The front end of a 12 mm air cylinder needs a cover that closes the bore, guides the rod and stops the piston. Depths run inward from the barrel's front face.

- Seat: 14 mm across, with a shoulder at 5.4 mm; beyond it the barrel is 13.2 mm wide, narrowing to 12 mm from 6.5 mm.
- Retaining ring: inner face at 2.1 mm; it closes to 11.6 mm inside while being fitted, and needs 0.15 mm of play.
- Rod: 5.97 mm, sliding at up to 500 mm/s; its spanner flats come back to 1.35 mm ahead of the barrel.
- Seals: U-cup 6 × 9 × 2 mm on the rod, O-ring 12 × 1 mm in the seat.
- The piston stops at 7.5 mm. Air arriving just behind the shoulder must reach its face.
- Loads: 1.5 MPa, and 1,400 N knocks from the piston.
- 5,000 a year, greased once, 0 to 60 °C.

Phosphor bronze lets the cover itself be the bearing, with no bush. It is turned from bar; flange, reamed 6 mm hole and both seal grooves come from one chucking, so they run true to each other.

The flange is 13.97 mm across and 3.15 mm long, from the shoulder to 0.15 mm short of the ring. Its groove floor of 12.4 mm squeezes the O-ring by 20%. An 11 mm boss passes inside the closed ring with 0.3 mm to spare all round. It stands 1 mm proud, which lengthens the bearing yet stays behind the rod's flats.

The U-cup sits in a groove 9 mm across and 2.5 mm wide. The rod bears on 1.2 mm ahead of it and 4.2 mm behind.

A 9 mm spigot reaches in to 7.5 mm as the piston's stop. The space around it lets air through to the piston. Chamfers of 0.3 mm at both ends of the hole lead the rod in.

CAD program (build123d, mm):

```python
"""Rod cover. Front cover and plain bearing of the rod. The boss's face is at z = 0."""

from build123d import *

LEAD_IN = 0.3
EDGE_BREAK = 0.1
SEAT_D = 14
SEAT_DEPTH = 5.4
LIP = 1.2
RING_T = 0.9
END_PLAY = 0.15  # between a cover on its shoulder and its ring, so that the ring always springs in
FLANGE_D, FLANGE_CHAMFER = SEAT_D - 0.03, 0.2
GLAND_DEPTH, GLAND_W = 0.8, 1.3  # O-ring grooves: squeezed 20%, filled 75%
BOSS_D, BOSS_PROUD, BOSS_CHAMFER = 11, 1, 0.4
BEARING_D = 6  # H7
STOP_D, STOP_DEPTH = 9, 7.5  # the spigot that the piston lands on, and its end from the body's face
ROD_SEAL_OD = 9
ROD_GLAND_AT, ROD_GLAND_W = 1.5, 2.5  # from the boss's face
FLANGE_AT = LIP + RING_T + END_PLAY
FLANGE_L = SEAT_DEPTH - FLANGE_AT
BOSS_L = BOSS_PROUD + FLANGE_AT
COVER_L = BOSS_PROUD + STOP_DEPTH
COVER_GLAND_D = SEAT_D - 2 * GLAND_DEPTH
HANGING = (Align.CENTER, Align.CENTER, Align.MAX)


def rim(part, diameter, z):
    """The circular edges of that diameter at that height."""
    return part.edges().filter_by(GeomType.CIRCLE).filter_by(lambda e: abs(2 * e.radius - diameter) < 1e-3 and abs(e.arc_center.Z - z) < 1e-3)


def annulus(outer, inner, z):
    """The sketch of a ring groove's wall at that height."""
    with BuildSketch(Plane.XY.offset(z)) as wall:
        Circle(outer / 2)
        Circle(inner / 2, mode=Mode.SUBTRACT)
    return wall.sketch


with BuildPart() as cover:
    Cylinder(BOSS_D / 2, BOSS_L, align=HANGING)
    with Locations((0, 0, -BOSS_L)):
        Cylinder(FLANGE_D / 2, FLANGE_L, align=HANGING)
    Cylinder(STOP_D / 2, COVER_L, align=HANGING)
    Hole(BEARING_D / 2)
    extrude(annulus(SEAT_D, COVER_GLAND_D, -BOSS_L - FLANGE_L / 2), amount=GLAND_W / 2, both=True, mode=Mode.SUBTRACT)
    with Locations((0, 0, -ROD_GLAND_AT)):
        Cylinder(ROD_SEAL_OD / 2, ROD_GLAND_W, align=HANGING, mode=Mode.SUBTRACT)
    chamfer(rim(cover, BOSS_D, 0), BOSS_CHAMFER)
    chamfer(rim(cover, FLANGE_D, -BOSS_L), EDGE_BREAK)
    chamfer(rim(cover, FLANGE_D, -BOSS_L - FLANGE_L), FLANGE_CHAMFER)
    chamfer(rim(cover, BEARING_D, 0) + rim(cover, BEARING_D, -COVER_L) + rim(cover, STOP_D, -COVER_L), LEAD_IN)

result = cover.part
```
